Two frame plates of a small tracked vehicle, 8 and 6 mm thick, must stand 124 mm apart, and each has countersunk holes for M6 screws. The same part that ties them also serves in eight of its twelve places as the fixed axle of a track roller, whose two ball bearings of 12 mm bore sit 57.5 mm either side of the middle and must slide on by hand. One bearing can load it with 0.91 kN when a stone lifts the track. It works in wet and grit, and we need 18,000 a year.

The load sits close to the plates, so the part can be slim. From bearing to plate is 4.5 mm: 910 N × 4.5 mm = 4.1 N m. On a 12 mm bar with an M6 thread in it that gives about 26 MPa, little for 6061-T6, so aluminium serves and saves weight twelve times over.

It is a plain turned bar, 124 mm long, ground to 11.98 mm so that the bearings slide on. A 0.5 mm chamfer at each end leads them. Each end is tapped M6, 16 mm deep with 4 mm of drill run-out.

There is no shoulder for the bearings. That keeps the bar the same from both ends and lets one part fill all twelve places, rollers or not.

The model, in FreeCAD:

```python
"""Spacer. Holds the frame plates apart; eight of the twelve are the rollers' axles."""

import FreeCAD as App
import Part
from FreeCAD import Vector

SIDES = (-1, 1)
LEAD_IN = 0.5
TAP_DRILL, TAP_RUNOUT = {4: 3.3, 5: 4.2, 6: 5, 8: 6.8}, 4
RING_PLAY = 0.02
SPACER_D = 12
SPACER_TAP = 16
BODY_HALF = 56
PLATE_T = 8
OUTER_X = 188
INNER_X = BODY_HALF + PLATE_T
FRAME_GAP = OUTER_X - INNER_X


spacer = Part.makeCylinder((SPACER_D - RING_PLAY) / 2, FRAME_GAP, Vector(0, 0, -FRAME_GAP / 2))
spacer = spacer.makeChamfer(LEAD_IN, [e for e in spacer.Edges if isinstance(e.Curve, Part.Circle)])
for side in SIDES:
    end = Vector(0, 0, side * FRAME_GAP / 2)
    inward = Vector(0, 0, -side)
    spacer = spacer.cut(Part.makeCylinder(6 / 2, SPACER_TAP, end, inward))  # M6
    spacer = spacer.cut(Part.makeCylinder(TAP_DRILL[6] / 2, SPACER_TAP + TAP_RUNOUT, end, inward))

result = spacer
Part.show(result)
```
